A control box with mains inside hangs on the frame of a welding positioner. The frame may carry welding potential and the box is earthed, so no metal may join them. Three of these parts make the connection.

- Box side: an M6 stud, 12 mm long, stands out of a thin steel wall.
- Frame side: a steel stud of 15 mm diameter ends in an M8 tip, 9 mm long. An M8 screw from inside the frame holds the stud, so it can come off.
- Chuck levers sweep up to 22 mm beyond the frame stud's shoulder, towards the box. The box's wall must clear them by at least 10 mm.
- The box weighs about 6 kg, with its centre 60 mm from the wall. Hire users will knock it.
- The parts are screwed on by hand.
- Surroundings: workshop air, oil mist, some warmth.
- 1,800 a year.

Clearing the levers asks for at least 32 mm between the stud's shoulder and the wall. I make the spacer 40 mm long, which leaves at least 18 mm.

Insulation decides the material and the inside. Acetal insulates, takes threads well and shrugs off oil. The two threads come from opposite ends and don't meet: M6 12 mm deep, M8 11 mm deep. With their drill points some 12 mm of solid plastic remain between the steel studs.

At 20 mm diameter the end faces seat fully on the wall and on the 15 mm stud. One third of the box's weight, 20 N with a 100 mm lever, bends the section round the M8 thread with 2,000 / 765 = 2.6 MPa. A knock of ten times that is still well below acetal's strength.

It is turned from bar, with small chamfers, and tapped from both ends. A mould isn't worth its price for so plain a part.

Once the box sits on three spacers, none of them can be turned between its two studs. So the frame's studs come off first. The spacers go onto the box's studs by hand, and the frame's studs into the spacers. Then the box is held up to the frame and the three M8 screws go in from inside.

The part in FreeCAD (millimetres):

```python
"""Box spacer."""

import FreeCAD as App
import Part
from FreeCAD import Vector

PITCH = {3: 0.5, 4: 0.7, 5: 0.8, 6: 1, 8: 1.25, 10: 1.5, 12: 1.75}  # ISO 261 coarse
LEAD_IN = 0.5
STUD_TIP = 9
SPACER_D, SPACER_L, SPACER_STUD, SPACER_TAP, SPACER_TIP_TAP = 20, 40, (6, 12), 12, STUD_TIP + 2  # the box screws to the studs by three insulating spacers


def rounds(d, z0, z1):
    return Part.makeCylinder(d / 2, abs(z1 - z0), Vector(0, 0, min(z0, z1)))


def drill_depth(d, thread):
    return thread + 2 * PITCH[d]


def tapped(part, d, face, depth):
    """Blind threads from a face; a negative depth goes down."""
    part = part.cut(rounds(d, face, face + depth))
    return part.cut(rounds(round(d - PITCH[d] + 0.01, 1), face, face + drill_depth(d, abs(depth)) * (1 if depth > 0 else -1)))


spacer = rounds(SPACER_D, 0, SPACER_L)
spacer = spacer.makeChamfer(LEAD_IN, [e for e in spacer.Edges if isinstance(e.Curve, Part.Circle)])
spacer = tapped(spacer, SPACER_STUD[0], 0, SPACER_TAP)
spacer = tapped(spacer, 8, SPACER_L, -SPACER_TIP_TAP)

result = spacer
Part.show(result)
```
